Job: enclose a belt pulley at the end of a linear axis and line up the two plates that carry its bearings. Datum: the pulley's centre; x along its axis, y towards the beam, z up.

- Side plates: 12 mm thick, 120 mm long, 95.9 mm high, inner faces at x ±28. Each is held by M5 screws at y -52, z ±15 and by M4 screws from above and below at x ±33.5, y ±42.
- Pulley flanges: 46 mm radius. The belt leaves towards the beam and its back rises to 47.3 mm from the axis level.
- The beam's end is at y 60. The housing goes on last, from the outer end.
- Slot 8 connectors enter the outer end, above and below, at x ±20.
- At most 90 mm wide and 130 mm high.
- 240 a year.

Since it goes on last, the housing is a hood, open towards the beam and at both sides. It is milled from a 6061-T6 block of 80 x 120 x 116 mm, half from each side, and anodised black.

The chamber has a radius of 48 mm, which clears the flanges by 2 mm. On each side, a seat 96 mm high fits the side plate with 0.1 mm of play, and so the two plates line up. Small lead-ins at the open end help it over them.

The outer end of the chamber is round, like the pulley, so the end wall and its corners stay solid. They hold the M5 threads, 13 mm deep, and the four T-slots for the connectors. There the slots can be 10 mm deep. Over the pulley the wall is only 10 mm thick, and the long grooves stop at 4.5 mm. Top and underside are alike. The M4 heads sink flush, and the outer edges are rounded to 2 mm.

The part in CadQuery (millimetres):

```python
"""Pulley housing."""

import math
import cadquery as cq

THREADS = {4: (0.7, 3.3), 5: (0.8, 4.2), 6: (1.0, 5.0), 8: (1.25, 6.8)}
DRILL_POINT = 140
LEAD_IN = 0.5
GRID = 40
SLOT_W = 8
BLOCK_W, BLOCK_L, BLOCK_H, BLOCK_R = 80, 120, 116, 2
CHAMBER_D = 96
PLATE_T = 12
PLATE_X = BLOCK_W / 2 - PLATE_T
COLUMN_Y = 52
OUTER_SCREW_Z, INNER_SCREW_Z = 15, 12.5
PLATE_SCREWS = [(y, s * z) for y, z in ((-COLUMN_Y, OUTER_SCREW_Z), (COLUMN_Y, INNER_SCREW_Z)) for s in (1, -1)]
M5_TAP = 13
TOP_SCREW_X, TOP_SCREW_Y = 33.5, 42
M4_HOLE = 4.5
M4_RECESS = 7.5
M4_HEAD = 4
BLOCK_SLOT_LIP, BLOCK_SLOT_HEAD, BLOCK_SLOT_DEPTH, BLOCK_SLOT_L = 3.5, 22, 10, 15
CROSS_Y, GROOVE_END_Y, GROOVE_DEPTH = -42, 36, 4.5


def both_sides(half):
    """The corners of an outline that is symmetric about u = 0, from those of its right half."""
    return half + [(-u, v) for u, v in reversed(half)]


def turned(profile):
    """A solid of revolution about z from corners (radius, z)."""
    return cq.Workplane("XZ").polyline(profile).close().revolve(360, (0, 0), (0, 1))


def point_length(d):
    return d / 2 / math.tan(math.radians(DRILL_POINT / 2))


def drill_depth(size, tap_depth):
    """How deep the full diameter of the tap drill goes under a blind thread."""
    return tap_depth + 2 * THREADS[size][0]


def tapped_hole(size, depth):
    """A blind tapped hole down from z = 0, with its drilled run-out."""
    drill, floor = THREADS[size][1], -drill_depth(size, depth)
    return turned([(0, 0), (size / 2, 0), (size / 2, -depth), (drill / 2, -depth), (drill / 2, floor), (0, floor - point_length(drill))])


def block_slot():
    """The head of a T-slot in a block's outer end, below a face on v = 0."""
    corners = both_sides([(SLOT_W / 2, -BLOCK_SLOT_DEPTH), (BLOCK_SLOT_HEAD / 2, -BLOCK_SLOT_LIP)])
    return cq.Sketch().polygon(corners + corners[:1]).vertices().fillet(1.5)


housing = cq.Workplane("XY").box(BLOCK_W, BLOCK_L, BLOCK_H).edges().fillet(BLOCK_R)

# chamber for pulley and belt, with a lead-in for the bearing plates
chamber = (
    cq.Workplane("YZ")
    .moveTo(0, CHAMBER_D / 2)
    .threePointArc((-CHAMBER_D / 2, 0), (0, -CHAMBER_D / 2))
    .lineTo(BLOCK_L / 2 - LEAD_IN, -CHAMBER_D / 2)
    .lineTo(BLOCK_L / 2, -CHAMBER_D / 2 - LEAD_IN)
    .lineTo(BLOCK_L / 2, CHAMBER_D / 2 + LEAD_IN)
    .lineTo(BLOCK_L / 2 - LEAD_IN, CHAMBER_D / 2)
    .close()
    .extrude(BLOCK_W, both=True)
)
housing = housing.cut(chamber)

for side in (1, -1):  # seats of the bearing plates
    seat = cq.Workplane("XY").box(2 * PLATE_T, 2 * BLOCK_L, CHAMBER_D)
    housing = housing.cut(seat.translate((side * (PLATE_X + PLATE_T), 0, 0)))
    for y, z in PLATE_SCREWS:
        if y < 0:
            place = cq.Plane(origin=(side * PLATE_X, y, z), xDir=(0, 1, 0), normal=(side, 0, 0))
            housing = housing.cut(tapped_hole(5, M5_TAP).val().moved(cq.Location(place)))

for side in (1, -1):  # top and underside are alike
    face = cq.Plane(origin=(0, 0, side * BLOCK_H / 2), xDir=(side, 0, 0), normal=(0, 0, side))
    end = cq.Plane(origin=(0, -BLOCK_L / 2, side * BLOCK_H / 2), xDir=(side, 0, 0), normal=(0, -1, 0))
    grooves = (
        cq.Workplane(face)
        .pushPoints([(s * GRID / 2, (GROOVE_END_Y + CROSS_Y) / 2) for s in (1, -1)])
        .slot2D(GROOVE_END_Y - CROSS_Y + SLOT_W, SLOT_W, 90)
        .extrude(-GROOVE_DEPTH)
    )
    cross = (
        cq.Workplane(face)
        .pushPoints([(0, CROSS_Y)])
        .slot2D(GRID + SLOT_W, SLOT_W)
        .extrude(-BLOCK_SLOT_DEPTH)
    )
    inlets = (
        cq.Workplane(face)
        .pushPoints([(s * GRID / 2, CROSS_Y - BLOCK_L / 4) for s in (1, -1)])
        .rect(SLOT_W, BLOCK_L / 2)
        .extrude(-BLOCK_SLOT_DEPTH)
    )
    heads = (  # T-slots for slot 8 connectors
        cq.Workplane(end)
        .pushPoints([(GRID / 2, 0), (-GRID / 2, 0)])
        .placeSketch(block_slot())
        .extrude(-BLOCK_SLOT_L)
    )
    housing = (
        housing.cut(grooves)
        .cut(cross.union(inlets))
        .cut(heads)
        .copyWorkplane(cq.Workplane(face))
        .rarray(2 * TOP_SCREW_X, 2 * TOP_SCREW_Y, 2, 2)
        .cboreHole(M4_HOLE, M4_RECESS, M4_HEAD, (BLOCK_H - CHAMBER_D) / 2)
    )

result = housing
```
